- Closes the right half of a hospital robot's base, from the middle of the nose to the middle of the tail; it comes off for battery changes.
- Datum: robot's centre, front toward −y, heights from the floor.
- It hangs on tabs with M4 threads at a height of 222. Eight threads are in pairs, 28 apart, on a face of radius 798 about (−524, 187), the pairs at −42.4, −29.6, −16.8 and −4 degrees. One is at x = 20 on the nose face, y = −385. Three are at x = 20, 106 and 134 on the tail face, y = 288.
- The ledge above has its top at 234. The bumper below reaches up to 81.5.
- The left half meets it at x = 0. Behind each end of the right half a strip 50 wide, 122 high and 4 thick is spot welded, centred on x = 0 and from 84 to 206 high. The left half is screwed to each strip by three M4 screws at x = −20, at heights of 94, 145 and 196.
- The bumper takes all knocks. Mop splashes, disinfectant.
- 15 a year.

This is a cover that carries only itself, so 2 mm sheet is enough. 5052-H32 bends well and resists mop water; powder coat finishes it.

The tabs set the line: a flat nose, a 45 degree corner of radius 20, a long side of radius 800, a rear corner of radius 100 and a flat tail. All bends have upright axes, so the blank is a plain strip. The long side and the rear corner are rolled. The nose corner, 18 in radius inside, is too tight for common rolls, and is bent last on a press brake. A press tool would not pay for 15.

It is 151 high, from 83 to 234: flush with the ledge's top, and 1.5 above the bumper. The twelve 4.5 holes are drilled on a jig after rolling and bending, because holes cut in the flat would wander along the curve. Each end stops 0.2 short of the middle, which leaves an even seam. The two seam strips are welded on before the powder coat, and their threads are masked. For a battery change the left half's six seam screws come out as well as the twelve here.

CAD program (FreeCAD, mm):

```python
"""Right skirt."""

import math
import FreeCAD as App
import Part
from FreeCAD import Vector

CLEAR = {3: 3.4, 4: 4.5, 5: 5.5, 6: 6.6, 8: 9}
SKIN = 2  # sheet of the covers
SKIRT_Z = 83
LEDGE_Z = 234
NOSE_Y, NOSE_FLAT, NOSE_R, SIDE_R, CORNER_R, LINK = -387, 25, 20, 800, 100, 3
SKIRT_SCREW_Z, SEAM_X = 222, 20
TAB_SCREW = 14
TAB_FIRST = 42.4
TAB_STEP = 12.8
REAR_TAB_X = 120
Z = Vector(0, 0, 1)


def polar(r, angle, about=(0, 0)):
    return about[0] + r * math.cos(math.radians(angle)), about[1] + r * math.sin(math.radians(angle))


def outline(points, z=0):
    """A face. A point with a third number is reached on an arc of that radius, which turns left if positive."""
    edges = []
    for a, b in zip(points[-1:] + points[:-1], points):
        p, q = Vector(a[0], a[1], z), Vector(b[0], b[1], z)
        if len(b) > 2 and b[2]:
            chord = q - p
            rise = abs(b[2]) - math.sqrt(max(b[2] ** 2 - chord.Length ** 2 / 4, 0))
            middle = (p + q) * 0.5 + chord.cross(Z) * (math.copysign(rise, b[2]) / chord.Length)
            edges.append(Part.Arc(p, middle, q).toShape())
        else:
            edges.append(Part.LineSegment(p, q).toShape())
    return Part.Face(Part.Wire(edges))


def plan(out):
    """The right half of the base's plan from nose to tail, out beyond the skirt, as points for outline()."""
    p, heading, points = (0, NOSE_Y - out), 0, [(0, NOSE_Y - out)]
    for straight, r, turn in ((NOSE_FLAT, NOSE_R, 45), (LINK, SIDE_R, 45), (LINK, CORNER_R, 90)):
        p = polar(straight, heading, p)
        centre, heading = polar(r + out, heading + 90, p), heading + turn
        points += [p, (*polar(r + out, heading - 90, centre), r + out)]
        p = points[-1][:2]
    return points + [(0, p[1])]


def back_along(points):
    """The same line, walked the other way."""
    return [points[-1][:2]] + [(*a[:2], -b[2] if len(b) > 2 else 0) for a, b in zip(points[-2::-1], points[:0:-1])]


REAR_Y = plan(0)[-1][1]
SIDE_CENTRE = plan(0)[4][0] - SIDE_R, plan(0)[4][1]
SIDE_TABS = [-TAB_FIRST + k * TAB_STEP for k in range(4)]


def skirt_screws():
    """Points on the skirt's outside and the way it faces there, one for each screw into the tabs."""
    spread = math.degrees(TAB_SCREW / SIDE_R)
    spots = [(polar(SIDE_R, a + d, SIDE_CENTRE), polar(1, a + d)) for a in SIDE_TABS for d in (-spread, spread)]
    spots += [((SEAM_X, NOSE_Y), (0, -1))] + [((x, REAR_Y), (0, 1)) for x in (SEAM_X, REAR_TAB_X - TAB_SCREW, REAR_TAB_X + TAB_SCREW)]
    return [(Vector(p[0], p[1], SKIRT_SCREW_Z), Vector(n[0], n[1], 0)) for p, n in spots]


part = outline(plan(0) + back_along(plan(-SKIN)), SKIRT_Z).extrude(Vector(0, 0, LEDGE_Z - SKIRT_Z))
part = part.cut(Part.makeBox(0.4, 1000, 400, Vector(-0.2, -500, SKIRT_Z - 200)))  # the seam
holes = [Part.makeCylinder(CLEAR[4] / 2, SKIN + 2, spot + normal, -normal) for spot, normal in skirt_screws()]
part = part.cut(holes)

result = part
Part.show(result)
```
